The underside of a robot arm's base has a service opening, closed by a thin steel plate that must keep out wash-down water to IP65. Measured from the opening's centre, the opening is 156 × 82 mm with 14 mm corners, and it lies in a flat-bottomed recess of 180 × 106 mm with 22 mm corners; eight M4 screws stand at (±84, 0), (±70, ±47) and (0, ±47), and draw the plate down to 1 mm above the seat. Design the seal between plate and seat, which will be opened for service now and then; 400 are needed a year.

A thin plate held by eight small screws can't press a hard rubber flat without bowing between them, so I choose soft closed-cell foam. It is 1.5 mm thick and is squeezed to the 1 mm gap, a third of its height.

The outline stays 0.5 mm inside the recess all round, 179 × 105 mm, so that it drops in without curling at the edge. The window matches the opening. That leaves a frame 11.5 mm wide. The eight screw holes are 4.5 mm and have at least 3 mm of foam on either side, so water can't pass round a screw.

Webs of that width hold up under a steel-rule die, which cuts outline, window and holes in one stroke. The piece is flat and the same on both faces, so it can't be fitted wrong side up.

The part in FreeCAD (millimetres):

```python
"""Sole gasket, drawn as it sits in the base: z is up, the opening's centre is at x = -30, y = 0, and the foam hangs below the seat at z = 5.2."""

import FreeCAD as App
import Part
from FreeCAD import Vector

FOAM = 1.5  # closed-cell foam under the plates, free
CLEAR = {4: 4.5}


def slab(a0, a1, b0, b1, radius, start, end, inset=0):
    """Extrudes an outline from one level to another."""
    box = Part.makeBox(a1 - a0 - 2 * inset, b1 - b0 - 2 * inset, end - start, Vector(a0 + inset, b0 + inset, start))
    corners = [e for e in box.Edges if abs(e.Vertexes[0].Z - e.Vertexes[-1].Z) > 1e-6]
    return box.makeFillet(radius - inset, corners)


HATCH = (-108, 48, -41, 41, 14)
SOLE, SOLE_DEPTH = (-120, 60, -53, 53, 22), 5.2
SOLE_BOLTS = [(54, 0), (40, 47), (-30, 47), (-100, 47), (-114, 0), (-100, -47), (-30, -47), (40, -47)]

bottom = SOLE_DEPTH - FOAM
gasket = slab(*SOLE, bottom, SOLE_DEPTH, inset=0.5)
opening = slab(*HATCH, bottom - 1, SOLE_DEPTH + 1)
holes = [Part.makeCylinder(CLEAR[4] / 2, FOAM + 2, Vector(x, y, bottom - 1)) for x, y in SOLE_BOLTS]

result = gasket.cut([opening] + holes)
Part.show(result)
```
